We need a stop for the inner end of a toy tank's wheel axle. The axle is a plain 2.0 mm steel pin with a 0.2 mm chamfer and no groove or thread. It turns in a bracket hole of 2.15 mm, and the stop turns with it.

Measured from the bracket's inner face, the pin stands out 5.1 mm. The stop should sit 0.5 mm off that face. The chassis lies 6 mm above the pin's axis; inboard there is free room.

In a skidding turn the side push can reach the tank's whole weight, 3 N. A child pushes the stop on with a thumb, without tools, well under 40 N, and pulls it off again for rebuilding, about ten times. It should not matter which end goes first. Four per tank, 80,000 a year, dry rooms.

A plain pin can only be held by friction, so this is a push-on sleeve. HDPE is soft enough to stretch over the pin again and again.

A full round press fit would change its force greatly with small errors of size. I make the bore 2.04 mm, which clears the pin, and let three flats along it do the gripping. The flats lie on a 1.91 mm circle, so they pinch by 0.09 mm. I estimate 20 N to push it on, against 3 N of side load; both grip and wear over ten rebuilds are to be tested.

The outside is 5 mm, a broad shoulder against the 2.15 mm bracket hole and well clear of the chassis. The length is 5 mm: seated 0.5 mm off the bracket, it covers the pin's end by 0.4 mm.

Both ends have the same lead-in. The mould parts round the middle, and the outside tapers from there both ways.

The part in CadQuery (millimetres):

```python
"""Axle sleeve, standing with one end on z = 0; either end may face the bracket. It goes on by thumb, with about 20 N."""

import math
import cadquery as cq

DRAFT = 0.6                                   # degrees, on the outside; the bore is straight
SLOPE = math.tan(math.radians(DRAFT))
LEAD_IN = 0.3
AXLE_D = 2
SLEEVE_D = 5
SLEEVE_L = 5
AXLE_PLAY = 0.04                              # the bore clears the axle, and pinches it between three narrow flats
SLEEVE_GRIP = 0.09


def axle_seat(grip):
    """A bore with three flats, which give at a hand's force"""
    flats = cq.Workplane("XY").polygon(3, (AXLE_D - grip) / math.cos(math.pi / 3)).extrude(SLEEVE_L)
    return cq.Workplane("XY").circle((AXLE_D + AXLE_PLAY) / 2).extrude(SLEEVE_L).intersect(flats)


r, bore, seat = SLEEVE_D / 2, (AXLE_D + AXLE_PLAY) / 2, axle_seat(SLEEVE_GRIP)
sleeve = (
    cq.Workplane("XZ")
    .polyline([(bore + LEAD_IN, 0), (r - SLOPE * SLEEVE_L / 2, 0), (r, SLEEVE_L / 2), (r - SLOPE * SLEEVE_L / 2, SLEEVE_L),
               (bore + LEAD_IN, SLEEVE_L), (bore - LEAD_IN, SLEEVE_L - 2 * LEAD_IN), (bore - LEAD_IN, 2 * LEAD_IN)])
    .close()
    .revolve(360, (0, 0, 0), (0, 1, 0))
    .cut(seat)
)

result = sleeve
```
